An animatronic elephant has its drive electronics in a sealed plastic box inside the belly. This part carries the box between two frame rails. 24 a year.

- The rails are parallel square steel tubes, 50 mm high, with facing sides 350 mm apart.
- The box hangs below the part. The part's underside lies 15 mm above the rails' lower faces.
- Datum: the middle of the box, midway between the rails. The box is 180 mm along the rails and 240 mm across. Its four fixing holes lie at ±75 mm along and ±132 mm across, in lugs 4 mm thick.
- M4 x 8 screws come from below, and a technician has no access to the upper side.
- Load: the box with its contents, about 1.5 kg, and a push of 100 N while plugs are fitted.
- Damp air; keep the mass low.

The screws can only be turned from below, so the part itself must hold their threads. Through a 4 mm lug, an M4 x 8 screw has 4 mm left. I take 4 mm S235 plate, which gives nearly six turns of thread and welds straight to the rails.

The plate is 350 mm long, to fill the gap, and 176 mm wide. Only its border works, so a window of 124 x 300 mm takes out about 1.2 kg. The side strips are 26 mm wide, with the M4 holes on their centrelines. If one strip takes the whole push and half the weight, 107 N at mid-span, the moment is 107 x 350 / 4 = 9400 N mm, and on a 26 x 4 section that is 135 MPa.

The window's corners have a 20 mm radius. Laser cutting makes the outline and the holes, which are then tapped. The plate is painted with the frame, with the threads masked.

The part in build123d (millimetres):

```python
"""Box tray."""

from build123d import *

CHORD_TUBE = {"type": "box", "w": 50, "h": 50, "wall": 2, "r": 4}
CHORD = CHORD_TUBE["w"]
CHORD_Y = 200
TRAY_T = 4
BOX_HOLES = (150, 264)


def corners(w, h):
    return [(a * w / 2, b * h / 2) for a, b in ((1, 1), (-1, 1), (-1, -1), (1, -1))]


def rounded(points, radius):
    with BuildSketch() as sketch:
        add(Face(Wire.make_polygon(points if Face(Wire.make_polygon(points)).normal_at().Z > 0 else points[::-1])))
        fillet(sketch.vertices(), radius)
    return sketch.sketch


def plate(thickness, outline, holes=(), windows=()):
    """A laser-cut plate: the sketches of its outline, round holes (x, y, diameter) and the sketches of its windows."""
    with BuildPart() as part:
        with BuildSketch():
            for sketch in outline:
                add(sketch)
            for sketch in windows:
                add(sketch, mode=Mode.SUBTRACT)
            for x, y, d in holes:
                with Locations((x, y)):
                    Circle(d / 2, mode=Mode.SUBTRACT)
        extrude(amount=thickness)
    return part.part


def panel(x0, x1, y0, y1, radius=6):
    return rounded([(x0, y0), (x1, y0), (x1, y1), (x0, y1)], radius)


half = CHORD_Y - CHORD / 2

result = plate(TRAY_T, [panel(-88, 88, -half, half, 2)], [(x, y, 4) for x, y in corners(*BOX_HOLES)], [panel(-62, 62, -150, 150, 20)])
```
